The arm of a disc-handling lift picks discs up by their 15 mm hole. Datum: hole axis x = y = 0, top of the held disc z = 0.

- Disc: 120 mm, 16 g. Its hole may lie 4 mm off.
- Guide post: 5 mm, at (46.5, 47), running in two bushes 8 mm across and 5 mm long.
- Screw nut: knurled, 10 mm across, 11 mm long, at (38, 74), from z = 93.2 up. It pushes with 14 N at most.
- A 5 mm post at (31, 87) stops rotation.
- A latch couples the lift to the print carriage. At the top of its travel the arm frees it, by pushing up the latch's tab at x = 23 to 28, y = 93.6 to 100. With the arm there, the tab's underside would rest at z = 96.5; it must rise 2.7 mm.
- A slotted sensor, its 3 mm slot at (28.5, 35), must see the arm at carrying height, 3 mm below the top. Its beam is then at z = 103.2.
- At the lowest station the arm stands in a bin of 62 mm inside radius, open over 88° at the back (+y), whose rim is then at z = 73.5.
- Inside the head: a solenoid 14 x 12 x 17 mm, a spring finger that grips the hole's edge, a disc feeler and a board 22.5 x 17.7 mm. A 1 mm steel bracket, screwed down at z = 39, carries solenoid, finger and feeler. A cover closes it from above.
- The solenoid gets warm; flame-retardant.
- 3,000 a year.

The bin decides the shape. What sinks below its rim must clear the bin's wall, and the guide post stands right at the edge of that wall. So the head hangs from a tall closed spine, which keeps within 60.3 mm, and a neck above the rim reaches back to post and nut.

Glass-filled PBT V0 is stiff and suits the warm solenoid. Walls are about 2 mm; spine and gusset carry the bending.

The nose is a cone with a 5 mm tip, 5.8 mm under its shoulder, so it finds a hole 5 mm off centre. Two lugs centre the disc against the finger, which works through a slot.

The guide sleeve is 26 mm long, reamed through for both bushes. The nut pushes 28 mm beside it, so it binds only at a friction of 26 / (2 x 28) = 0.46. The rotation slot is 5.06 mm wide and lengthened toward the guide post, so the two posts cannot fight over their spacing.

CAD program (build123d, mm):

```python
"""Arm. The top of the held disc lies at z = TRAY_TOP = 132.8 here: take 132.8 off for the brief's heights. x and y are the brief's."""

import functools
import math
from build123d import *

DISC_HOLE = 15
TRAY_TOP = 132.8
LEAST_DRAFT = 0.52
SHUT_OFF, LEAST_SHUT_OFF = 4, 3  # lean of the edges at which a mould's halves slide shut
ROOT_R = 0.7
SMALL_PILOT = 1.7
FILLED_PILOT = 1.9  # of a 2.2 screw in glass-filled plastic
SCREW_AT = (38, 74)
NUT_D = 10
GUIDE_AT = (46.5, 47)
STEADY_AT = (31, 87)
POST_D = 5
SLEEVE_D, SLEEVE_Z, LIFT_BUSH, LIFT_BUSH_SEAT = 11.6, (225.2, 251.2), (8, 5), 7.97  # DIN 1850 J
NECK_TOP, NECK_Z, BLOCK_Z = 232, 228.8, (226, 237)
LIFT_SENSOR, FIN_X, RIB_TOP = (39.5, 35), 28.5, 236.5
HEAD_TURN, HEAD_HALF, ARM_WALL = 22, 17, 2
ARM_FLOOR, ARM_STEP, ARM_RIM, ARM_RIGHT, ARM_BACK, RAMP_X = 135, 143, 176, 53.5, 20.2, 24
NOSE_TIP_R, NOSE_DEPTH = 2.5, 5.8  # the cone finds a hole that lies 5 off the bin's centre
SPINE_X, SPINE_BACK, SPINE_FLOOR = (27.5, 50), 46, 146
GUSSET = [(ARM_BACK, ARM_RIM), (ARM_BACK + (NECK_Z - ARM_RIM) * math.tan(math.radians(SHUT_OFF)), NECK_Z)]
BRACKET_T = 1
BRACKET_TOP = 172.8
BRACKET_SCREWS, ARM_COVER_SCREWS = [(-1.5, 12), (8, 12)], [(-1.5, -12.4), (14, -12.4)]
PICKER_BOARD_Z = 157
PICKER_BOARD_SCREWS = [(25, -9.5), (41, -9.5)]
CUT, KEEP = Mode.SUBTRACT, Mode.INTERSECT


def plan(z=0.0):
    """Sketch plane in x and y; depths run up."""
    return Plane.XY.offset(z)


def side(x=0.0):
    """Sketch plane in y and z; depths run to the right."""
    return Plane.YZ.offset(x)


def rect(a0, a1, b0, b1, r=0):
    return [(a0, b0, r), (a1, b0, r), (a1, b1, r), (a0, b1, r)]


def around(at, width, height, r=0):
    return rect(at[0] - width / 2, at[0] + width / 2, at[1] - height / 2, at[1] + height / 2, r)


def polar(r, degrees):
    return r * math.cos(math.radians(degrees)), r * math.sin(math.radians(degrees))


def outline(plane, corners, inset=0.0):
    """A closed sketch through corners (a, b) or (a, b, radius); ("via", a, b) bows an edge into an arc."""
    edges = []
    for start, after, beyond in zip(corners, corners[1:] + corners[:1], corners[2:] + corners[:2]):
        if after[0] == "via":
            edges.append(Edge.make_three_point_arc(start[:2], after[1:], beyond[:2]))
        elif start[0] != "via":
            edges.append(Edge.make_line(start[:2], after[:2]))
    with BuildSketch(plane) as sketch:
        add(Face(Wire(edges)))
        for a, b, radius in (c for c in corners if c[0] != "via" and len(c) > 2 and c[2]):
            fillet(sketch.vertices().sort_by_distance((a, b, 0))[0], radius)
        if inset:
            offset(amount=-inset, kind=Kind.INTERSECTION)
    return sketch.sketch


def prism(plane, corners, depth, taper=0.0, mode=Mode.ADD, inset=0.0):
    """Extrudes an outline; it narrows by taper degrees as it goes."""
    with BuildPart() as body:
        extrude(outline(plane, corners, inset), amount=depth, dir=plane.z_dir)
        if taper:
            walls = [f for f in body.faces() if abs(f.normal_at().dot(plane.z_dir)) < 0.5]
            draft(walls, Plane(plane.origin, z_dir=plane.z_dir * math.copysign(1, depth)), taper)
    add(body.part, mode=mode)


def pocket(plane, corners, depth, taper, radius, inset=0.0):
    """Cuts an outline to a floor whose edges are rounded."""
    with BuildPart() as room:
        prism(plane, corners, depth, taper, inset=inset)
        fillet(room.faces().sort_by(Axis(plane.origin, plane.z_dir * depth))[-1].edges(), radius)
    add(room.part, mode=CUT)


def inside_corners(part, where=lambda edge: True):
    """The sharp edges at which two faces of a part meet in a hollow, as far as they lie where asked."""
    beside, found = {}, ShapeList()
    for face in part.faces():
        for edge in face.edges():
            beside.setdefault(edge, []).append((face, edge))
    for pair in beside.values():
        if len(pair) == 2 and where(edge := pair[0][1]):
            one, other = (face.normal_at(edge @ 0.5) for face, _ in pair)
            if one.cross(other).dot(edge % 0.5) < -0.5:
                found.append(edge)
    return found


def block(x0, x1, y0, y1, z0, z1, mode=Mode.ADD):
    prism(plan(z0), rect(x0, x1, y0, y1), z1 - z0, mode=mode)


def pegs(plane, centres, d, depth, taper=0.0, mode=Mode.ADD):
    """Round bosses of diameter d on the plane, narrowing by taper degrees."""
    tip = d / 2 - abs(depth) * math.tan(math.radians(taper))
    seats = [Plane(plane.from_local_coords(c), z_dir=plane.z_dir * math.copysign(1, depth)) for c in centres]
    add([Solid.make_cone(d / 2, tip, abs(depth), s) if taper else Solid.make_cylinder(d / 2, abs(depth), s) for s in seats], mode=mode)


def holes(plane, centres, d, depth, taper=0.0):
    pegs(plane, centres, d, depth, taper, CUT)


def pilots(plane, centres, d, depth, taper=LEAST_DRAFT):
    """Cored holes for tapping screws, with a lead-in."""
    holes(plane, centres, d, depth, taper)
    holes(plane, centres, d + 0.8, math.copysign(0.5, depth), 45)


def wall_boss(plane, at, toward, reach, depth, pilot=SMALL_PILOT):
    """A boss for a 2.2 screw, joined to the wall that lies reach away at toward degrees. Its top is on the plane."""
    c, s = polar(1, toward)
    spot = lambda along, across: (at[0] + along * c - across * s, at[1] + along * s + across * c)
    prism(plane, [spot(reach + 0.8, -2), spot(reach + 0.8, 2), spot(0, 2), ("via", *spot(-2, 0)), spot(0, -2)], depth, -LEAST_DRAFT)
    pilots(plane, [at], pilot, math.copysign(12, depth))


def strip(a, b, width):
    """The outline of a rib from a to b."""
    dx, dy = polar(width / 2, 90 + math.degrees(math.atan2(b[1] - a[1], b[0] - a[0])))
    return [(a[0] - dx, a[1] - dy), (b[0] - dx, b[1] - dy), (b[0] + dx, b[1] + dy), (a[0] + dx, a[1] + dy)]


def turned(corners, mode=Mode.ADD):
    """Revolves a profile of (radius, z) about Z."""
    revolve(outline(Plane.XZ, corners), Axis.Z, mode=mode)


def head(u, v):
    """From the gripper head's u and v to x and y."""
    c, s = polar(1, HEAD_TURN)
    return u * c - v * s, u * s + v * c


def on(at, spots):
    return [(at[0] + a, at[1] + b) for a, b in spots]


def arm_outline(nose=HEAD_HALF):
    """The arm in plan, at its rim."""
    c, s = polar(1, HEAD_TURN)
    return [(*head(-nose, -HEAD_HALF), 10), (ARM_RIGHT, (ARM_RIGHT * s - HEAD_HALF) / c, 4), (ARM_RIGHT, ARM_BACK, 2.4), ((ARM_BACK * c - HEAD_HALF) / s, ARM_BACK, 10), (*head(-nose, HEAD_HALF), 10)]


def arm_ramp(drop):
    """The outline of what lies under the arm's ramp, drop below its outer face."""
    z, lean = ARM_RIM + ARM_WALL - drop, 2.15 * drop
    crest = ARM_RIM + ARM_WALL + (30 + 9) * 1.9 - lean
    return [(-30, z - 1), (-9 + (lean - drop - 1) / 1.9, z - 1), (30, crest), (SPINE_BACK + 1, crest), (SPINE_BACK + 1, 120), (-30, 120)]


@functools.cache
def arm_roof(drop):
    """All that lies under the arm's flat head and its ramp, drop below their outer faces."""
    z = ARM_RIM + ARM_WALL - drop
    with BuildPart() as roof:
        prism(side(RAMP_X - 2), arm_ramp(drop), 60)
        split(bisect_by=Plane((RAMP_X + drop, 0, z), z_dir=(-1, 0, 0.02)), keep=Keep.BOTTOM)
        block(-30, 70, -30, 30, 120, z)
    return roof.part


def finger_slot(mode):
    prism(plan(ARM_FLOOR + ARM_WALL), [head(u, v) for u, v, _ in rect(-9.9, 0, -2, 2)], TRAY_TOP - 2.2 - ARM_FLOOR - ARM_WALL, LEAST_SHUT_OFF, mode)


drilled = True

rim, w, disc = plan(ARM_RIM), ARM_WALL, TRAY_TOP
top = plan(NECK_TOP)
grow = (NECK_TOP - ARM_RIM) * math.tan(math.radians(LEAST_DRAFT))
(left, right), (gx, gy) = SPINE_X, GUIDE_AT
spine = lambda y: [(left, y), (right, y), (right, 33.5), (39, SPINE_BACK), (left, SPINE_BACK)]
with BuildPart() as shell:
    prism(top, arm_outline(), ARM_STEP - NECK_TOP, LEAST_DRAFT, inset=-grow)
    prism(top, arm_outline(12), ARM_FLOOR - NECK_TOP, LEAST_DRAFT, inset=-grow)
    prism(plan(NECK_Z), spine(ARM_BACK - 1.5), SPINE_FLOOR - NECK_Z, LEAST_DRAFT)
    fillet(inside_corners(shell.part, lambda e: e.center().X > RAMP_X and e.center().Z < NECK_Z - 1), w / 2)
    for nose, floor in ((HEAD_HALF, ARM_STEP), (12, ARM_FLOOR)):
        pocket(top, [(x, y, max(r, 3.6)) for x, y, r in arm_outline(nose)], floor + w - NECK_TOP, LEAST_DRAFT, w / 2, w - grow)
    prism(side(RAMP_X), [(ARM_BACK - 1, ARM_RIM), *GUSSET, (ARM_BACK - 1, NECK_Z)], left + 1.5 - RAMP_X)  # gusset
    add(arm_roof(w), mode=KEEP)
with BuildPart() as arm:
    add(shell.part)
    # nose: shoulder, cone and two lugs, each 130 degrees from the finger, for the disc's 15 mm hole
    r = DISC_HOLE / 2
    turned([(0, ARM_FLOOR + 1), (r + 2, ARM_FLOOR + 1), (r + 2, disc), (r - 0.3, disc), (r - 0.3, disc - 1.5), (NOSE_TIP_R, disc - NOSE_DEPTH), (0, disc - NOSE_DEPTH)])
    pegs(plan(disc), [polar(r - 1, HEAD_TURN + s * 50) for s in (1, -1)], 2, -1)
    pegs(plan(disc - 1), [polar(r - 1, HEAD_TURN + s * 50) for s in (1, -1)], 2, -0.6, 33)
    turned([(0, ARM_FLOOR + w), (r - 1.4, ARM_FLOOR + w), (r - 1.9, disc - 0.9), (NOSE_TIP_R - 0.6, disc - NOSE_DEPTH + 1.4), (0, disc - NOSE_DEPTH + 1.4)], CUT)
    finger_slot(CUT)
    prism(plan(ARM_FLOOR), [head(u, v) for u, v, _ in rect(22.5, 29, -1.8, 1.8)], w, mode=CUT)  # the feeler's toe comes through here
    for spots, z, toward in ((BRACKET_SCREWS, BRACKET_TOP - BRACKET_T, 90), (ARM_COVER_SCREWS, ARM_RIM, -90)):
        for u, v in spots:
            wall_boss(plan(z), head(u, v), HEAD_TURN + toward, HEAD_HALF - w - abs(v) - 0.3, ARM_FLOOR + 1 - z, FILLED_PILOT)
    fillet(inside_corners(arm.part, lambda e: 0 < e.center().dot(Vector(head(1, 0))) < RAMP_X and abs((e % 0.5).Z) > 0.9 and e.length > 20), ROOT_R)
    seats = [head(*p) for p in PICKER_BOARD_SCREWS]
    pegs(plan(PICKER_BOARD_Z), seats, 4.2, ARM_FLOOR + 1 - PICKER_BOARD_Z, -LEAST_DRAFT)
    pilots(plan(PICKER_BOARD_Z), seats, FILLED_PILOT, -12)
    # a closed spine behind the back wall carries the head up to the sleeve on the guide post
    ribs = [(spine(ARM_BACK - 1.5), SPINE_FLOOR, NECK_TOP - 2),
            ([(right - 2.4, 24), (right, 24), (right, 33.5), (gx + 4.6, gy - 2), (gx, gy), (gx - 4, gy + 3.5), (37, SPINE_BACK), (31.5, SPINE_BACK), (31.5, SPINE_BACK - 2.4), (38, SPINE_BACK - 2.4), (right - 2.4, 32.5)], BLOCK_Z[0], RIB_TOP),
            *[(strip(a, b, 2.4), BLOCK_Z[0], RIB_TOP) for a, b in ((GUIDE_AT, (SCREW_AT[0] + 5, SCREW_AT[1])), ((33, SPINE_BACK - 1), (33, SCREW_AT[1])), (SCREW_AT, STEADY_AT))]]
    for shape, low, high in ribs:
        for z in (low, high):
            prism(plan(NECK_Z), shape, z - NECK_Z, LEAST_DRAFT)
    prism(plan(NECK_Z - 1.2), [(left, SPINE_BACK - 1), (gx, SPINE_BACK - 1), (SCREW_AT[0] + 5, SCREW_AT[1]), (36, 88), (36, 98, 2), (23.2, 98, 2), (23.2, 84), (left, 74)], 2.4)
    prism(plan(NECK_Z - 0.4), [(right - 1.6, 35.8, 0.5), (right - 1, 41.2, 0.5), (right - 6, 40.8, 0.5)], RIB_TOP - NECK_Z + 0.4, -1, CUT)
    prism(plan(NECK_TOP - 2), rect(23.2, 36, 93, 98, 2), 2)  # lifts the latch
    pocket(plan(RIB_TOP + w), [(*corner, 2 * w) for corner in spine(ARM_BACK - 1.2)], SPINE_FLOOR - RIB_TOP, LEAST_DRAFT, w / 2, w + 0.08)
    prism(plan(NECK_TOP - 2), around((FIN_X + 0.1, LIFT_SENSOR[1]), 1.4, 10), RIB_TOP - NECK_TOP + 2, 1)  # breaks the lift sensor's beam at carrying height
    for at, d, ends in ((GUIDE_AT, SLEEVE_D, SLEEVE_Z), (SCREW_AT, NUT_D + 4.4, BLOCK_Z), (STEADY_AT, POST_D + 4.8, (BLOCK_Z[0], RIB_TOP))):
        for z in ends:
            pegs(plan(NECK_Z), [at], d, z - NECK_Z, LEAST_DRAFT)
    pilots(plan(BLOCK_Z[1]), [SCREW_AT], NUT_D - 0.06, BLOCK_Z[0] - BLOCK_Z[1], 0)
    toward = math.degrees(math.atan2(STEADY_AT[1] - gy, STEADY_AT[0] - gx))
    slot = [(*corner, POST_D / 2) for corner in strip(*on(STEADY_AT, [polar(s * (POST_D / 2 + 0.35), toward) for s in (1, -1)]), POST_D + 0.06)]  # it points at the guide post
    for z in BLOCK_Z:
        prism(plan(NECK_Z), slot, z - NECK_Z, -1, CUT)
    for z, s in zip(SLEEVE_Z, (1, -1)):
        holes(plan(NECK_Z), [GUIDE_AT], LIFT_BUSH[0] - 0.9, z - NECK_Z, -LEAST_DRAFT)
        holes(plan(z), [GUIDE_AT], LIFT_BUSH[0] + 0.6, s * 0.8, 45)
    if drilled:
        holes(plan(SLEEVE_Z[0]), [GUIDE_AT], LIFT_BUSH_SEAT, SLEEVE_Z[1] - SLEEVE_Z[0])

result = arm.part
```
